The middle stage of a telescopic robot arm ends in this plate, through which its lift cylinder moves it. With x and y from the inner stage's centre, the middle stage (56 × 25 mm) sits on top at (0, -56.5), with M5 threads at x = ±23. The inner stage, 40 × 32 mm with a rail reaching y = -31, slides past. The M10 lift rod acts at (60, -76) with 394 N down or 339 N up. An end stop presses down with 0.9 kN at (-50, -96). A proximity switch faces (-50, -28), 6 mm above the plate, and senses steel within 2 mm. A belt wheel's foot has M5 threads at (55.5, -33.5) and (55.5, -14.5). A sheet guard's inner face lies at x = 75.5. The robot's two arms are mirror images and share this plate: 600 a year.

All the forces act beside the stage, so the plate works as a short bracket in every direction. I laser-cut it from 15.88 mm 6061-T6. The worst case, 0.9 kN at the end stop, stays below 20 MPa where the plate leaves the stage.

The outline, 135.5 × 111 mm, reaches just past the stop on one side and to the guard on the other. An open notch 56 mm wide lets the inner stage and its rail pass.

Every hole in the faces goes right through without a counterbore, so the plate can be turned over for the mirrored arm. The rod's hole is 11 mm, and a nut on each side sets the height. The switch cannot see aluminium at that distance, so an M5 thread below it takes a steel screw whose head is the target. Two M4 threads in the edge hold the guard.

CAD program (CadQuery, mm):

```python
"""Bottom plate."""

import cadquery as cq

PITCH = {3: 0.5, 4: 0.7, 5: 0.8, 6: 1, 8: 1.25, 10: 1.5, 16: 2}
CLEAR = {3: 3.4, 4: 4.5, 5: 5.5, 6: 6.6, 8: 9, 10: 11}
THICK_PLATE = 15.88

G15_HEIGHT = 28
COVER_T = 1.52
INNER_D = 32
MIDDLE_W = 56
MIDDLE_D = 25
MIDDLE_PORT_X = 23
MIDDLE_V = -INNER_D / 2 - G15_HEIGHT - MIDDLE_D / 2
LIFT_AT = (60, -76)
UP_SWITCH_AT = (-50, -28)
UP_TARGET = 5
WHEEL_X = 55.5
WHEEL_V = -24
POST_SCREW_V = 9.5
GUARD_X, GUARD_V, GUARD_SCREW_V = 77, (-53, 7), (-36, -10)


def both(width, middle=0):
    return (middle - width / 2, middle + width / 2)


def tapped(part, plane, points, m, depth):
    """Blind threads, drilled four pitches deeper."""
    return (
        part.copyWorkplane(plane)
        .pushPoints(points).hole(m, depth)
        .pushPoints(points).hole(round(m - PITCH[m], 1), depth + 4 * PITCH[m])
    )


NOTCH_X, NOTCH_V = MIDDLE_W / 2, MIDDLE_V + MIDDLE_D / 2 + 2  # the inner stage passes here

edge = GUARD_X - COVER_T

# corners (x, y, radius)
outline = [
    (-NOTCH_X, NOTCH_V, 5),
    (-NOTCH_X, -18, 2),
    (-60, -18, 4),
    (-60, -106, 4),
    (-30, -106, 4),
    (-18, -94, 6),
    (edge, -94, 4),
    (edge, GUARD_V[1] - 2, 2),
    (NOTCH_X, GUARD_V[1] - 2, 2),
    (NOTCH_X, NOTCH_V, 5),
]

plate = cq.Workplane("XY").polyline([(x, y) for x, y, _ in outline]).close().extrude(THICK_PLATE)
for x, y, radius in outline:
    plate = plate.edges(cq.selectors.NearestToPointSelector((x, y, THICK_PLATE / 2))).fillet(radius)

plate = (
    plate.copyWorkplane(cq.Workplane("XY", origin=(0, 0, THICK_PLATE)))
    .pushPoints([(x, MIDDLE_V) for x in both(2 * MIDDLE_PORT_X)]).hole(CLEAR[5])
    .pushPoints([(WHEEL_X, v) for v in both(2 * POST_SCREW_V, WHEEL_V)]).hole(CLEAR[5])
    .pushPoints([LIFT_AT]).hole(CLEAR[10])
    .pushPoints([UP_SWITCH_AT]).hole(UP_TARGET)  # a steel screw head for the arm-up switch
)

guard_side = cq.Workplane("YZ", origin=(edge, 0, THICK_PLATE / 2))
plate = tapped(plate, guard_side, [(v, 0) for v in GUARD_SCREW_V], 4, 10)

result = plate
```
